Design the foot rail for one side of an equipment rack on a mobile robot.

- It lies flat on the deck. Positions count from its rear end.
- Two 30 × 30 mm posts stand on it, centred at 15 and 285 mm. Each has an M8 thread, 20 mm deep, in its foot.
- M6 screws from above hold the rail to the hull at 85 and 170 mm.
- Brackets need M6 fixings on the top at 51 mm, and on the outer face at 220 and 285 mm, 15 mm above the deck.
- The rack weighs about 20 kg, with its centre 350 mm above the rail. Allow 1 g fore and aft, shared by two rails.
- Users add brackets later without drilling.
- Outdoor use in dry weather; 80 a year.

Users want to add brackets without drilling, so the rail is a slotted profile: 30 × 30 mm in aluminium 6063-T6, with 8 mm slots that take M6 nuts. It matches the posts' width and is sawn to 300 mm, which puts both posts flush with its ends.

In the side slots the nuts slide in from an end. The post and hull screws cross the top slot, so the nut at 51 mm goes in before the posts are screwed on. Any nut added on top later must be of the kind that swivels in from above.

At 1 g the rack tips with 20 × 9.81 × 0.35 = 69 N m, or 34 N m on each rail. Over the 270 mm between posts that is 130 N, little for an M8 screw.

Those screws come from below, where the rail lies on the deck, so their heads must be sunk. A 15 mm counterbore, 9.5 mm deep, passes the 9 mm slot and seats the head on the solid core. A 9 mm hole carries on through.

The hull screws pass through plain 6.6 mm holes. Over the 8.2 mm slot an M6 head catches only about 1 mm of lip on each side, so each screw gets a heavy washer, 17 mm wide and 3 mm thick. The rail is anodised.

The model, in FreeCAD:

```python
"""Rack rail. z runs forward from its rear end, and x points up from the deck."""

import FreeCAD as App
import Part
from FreeCAD import Vector

CLEAR = {2: 2.4, 2.5: 2.9, 3: 3.4, 4: 4.5, 5: 5.5, 6: 6.6, 8: 9, 10: 11}
HULL_REAR = -375
PROFILE, SLOT, LIP, SLOT_ROOM, SLOT_DEPTH, CORE_D = 30, 8.2, 2.2, 16.5, 9, 6.8
RACK_RAIL_L = 300
MAST_X, SHORT_POST_X = HULL_REAR + PROFILE / 2, HULL_REAR + RACK_RAIL_L - PROFILE / 2
RACK_SCREWS_X = (-290, -205)


def plain(at, along, d, through):
    return drill_shape(at, along, d, through + 0.5)


def counterbored(at, along, d, deep):
    return drill_shape(at, along, d, deep)


def drill_shape(at, along, d, depth):
    return Part.makeCylinder(d / 2, depth + 0.2, at - along * 0.2, along)


def profile_outline():
    half, floor = PROFILE / 2, PROFILE / 2 - SLOT_DEPTH
    side = [(floor, 4.45), (floor + 3.8, SLOT_ROOM / 2), (half - LIP, SLOT_ROOM / 2), (half - LIP, SLOT / 2), (half, SLOT / 2), (half, half - 1.2)]
    quarter = [(x, -y) for x, y in side[::-1]] + side
    return [Vector(x * c - y * s, x * s + y * c, 0) for c, s in ((1, 0), (0, 1), (-1, 0), (0, -1)) for x, y in quarter]


def build_profile(length, holes):
    points = profile_outline()
    bar = Part.Face(Part.makePolygon(points + [points[0]])).extrude(Vector(0, 0, length))
    # The core's seam lies on the y side, clear of the cross holes
    core = Part.makeCylinder(CORE_D / 2, length + 2, Vector(0, 0, -1))
    bar = bar.cut(core.rotated(Vector(0, 0, 0), Vector(0, 0, 1), 90))
    for hole in holes:
        bar = bar.cut(hole)
    return bar


def across(z, m=6):
    return plain(Vector(PROFILE / 2, 0, z), Vector(-1, 0, 0), CLEAR[m], PROFILE)


def core_screw_seat(z, side=1):
    """The seat of a button screw that goes through into another profile's core."""
    at, way = Vector(side * PROFILE / 2, 0, z), Vector(-side, 0, 0)
    return [counterbored(at, way, 15, SLOT_DEPTH + 0.5), plain(at, way, CLEAR[8], PROFILE)]


def make_rack_rail():
    holes = [across(x - HULL_REAR) for x in RACK_SCREWS_X]
    holes += core_screw_seat(MAST_X - HULL_REAR, -1) + core_screw_seat(SHORT_POST_X - HULL_REAR, -1)
    return build_profile(RACK_RAIL_L, holes)


result = make_rack_rail()
Part.show(result)
```
